Two identical 5:1 planetary stages drive each wheel of a small robot, and this gear serves in both, three to a stage. It turns on a 1.2 mm acetal pin, 1.5 mm long and held to 0.035 mm either way, 3.0 mm from the stage's axis. It meshes with a 12-tooth sun and a 48-tooth internal ring, module 0.2, pressure angle 25 degrees, with 0.04 mm of backlash in each mesh. The flat faces either side of it are 1.7 mm apart. At worst the pin loads it with 3.9 N and each mesh with about 2 N; in the fast stage it spins at about 6,900 rpm on its pin. It is greased once for life. At 120,000 pieces a year, it should not matter which way up it is fitted.

Sun and ring leave (48 - 12) / 2 = 18 teeth. Nylon is chosen to run on the acetal pins, as unlike plastics wear each other less than like ones. The quantity suits moulding, with teeth and bore formed in the same half of the mould so that they run true to each other.

The face is 1.5 mm wide, which leaves 0.2 mm of end room in all. I estimate 20 MPa at the tooth root under the worst load.

The bore is 1.3 mm. Bore and pin may each be 0.035 mm off, so at least 0.03 mm of play is left, at the price of some lost motion at the wheel. A dish 2.6 mm across and 0.25 mm deep sinks the gate's scar below the running face. Teeth and bore are chamfered at both ends, to ease assembly.

The model, in CadQuery:

```python
"""Planet. It may go in either way up."""

from math import acos, cos, pi, radians, sin, tan
import cadquery as cq

MODULE, PRESSURE_ANGLE, BACKLASH, ROOT_CLEARANCE, TOOTH_LEAD = 0.2, 25, 0.04, 0.06, 0.2
PLANET_TEETH = 18
PLANET_TIP_D = MODULE * (PLANET_TEETH + 2)
FACE_W = 1.5
PLANET_BORE = 1.3
PIN_LEAD = 0.15
GATE_DISH_D, GATE_DISH_DEPTH = 2.6, 0.25  # sinks the gate's scar under the planet's face


def polar(r, angle):
    return r * cos(radians(angle)), r * sin(radians(angle))


def circles(body, d):
    """The round edges of diameter d."""
    return body.edges("%CIRCLE").filter(lambda edge: abs(edge.radius() - d / 2) < 1e-6)


def gear_outline(teeth, foot_d, tip_d, thinning, phase=0, root_depth=ROOT_CLEARANCE):
    """Involute teeth with rounded roots, the first at the angle phase."""
    alpha, pitch_r = radians(PRESSURE_ANGLE), MODULE * teeth / 2
    base_r, foot_r, tip_r = pitch_r * cos(alpha), foot_d / 2, tip_d / 2
    start_r = max(base_r, foot_r)

    def half_angle(r):
        roll = acos(min(base_r / r, 1))
        on_pitch = (pi / 2 - thinning / MODULE) / teeth
        return (on_pitch + tan(alpha) - alpha - tan(roll) + roll) * 180 / pi

    flank = (start_r, (start_r + tip_r) / 2, tip_r)
    step, foot = 360 / teeth, half_angle(foot_r)
    outline = cq.Workplane("XY").moveTo(*polar(foot_r, phase - foot))
    for middle in (phase + k * step for k in range(teeth)):
        rise = [polar(r, middle - half_angle(r)) for r in flank]
        fall = [polar(r, middle + half_angle(r)) for r in reversed(flank)]
        if foot_r < base_r:
            outline = outline.lineTo(*rise[0])
        outline = outline.threePointArc(rise[1], rise[2]).lineTo(*fall[0]).threePointArc(fall[1], fall[2])
        if foot_r < base_r:
            outline = outline.lineTo(*polar(foot_r, middle + foot))
        outline = outline.threePointArc(polar(foot_r - root_depth, middle + step / 2), polar(foot_r, middle + step - foot))
    return outline.close()


def gear_blank(tip_d, length):
    """The blank that chamfers both ends of a gear's teeth, so that they find their way into mesh."""
    r = tip_d / 2
    return (
        cq.Workplane("XZ")
        .polyline([(0, 0), (r - TOOTH_LEAD, 0), (r + TOOTH_LEAD, 2 * TOOTH_LEAD), (r + TOOTH_LEAD, length - 2 * TOOTH_LEAD), (r - TOOTH_LEAD, length), (0, length)])
        .close()
        .revolve(360, (0, 0, 0), (0, 1, 0))
    )


planet = (
    gear_outline(PLANET_TEETH, PLANET_TIP_D - 4 * MODULE, PLANET_TIP_D, BACKLASH / 2, 180 / PLANET_TEETH)
    .extrude(FACE_W)
    .intersect(gear_blank(PLANET_TIP_D, FACE_W))
    .faces(">Z")
    .workplane(origin=(0, 0, FACE_W))
    .cboreHole(PLANET_BORE, GATE_DISH_D, GATE_DISH_DEPTH)
)
planet = circles(planet, PLANET_BORE).chamfer(PIN_LEAD / 2)

result = planet
```
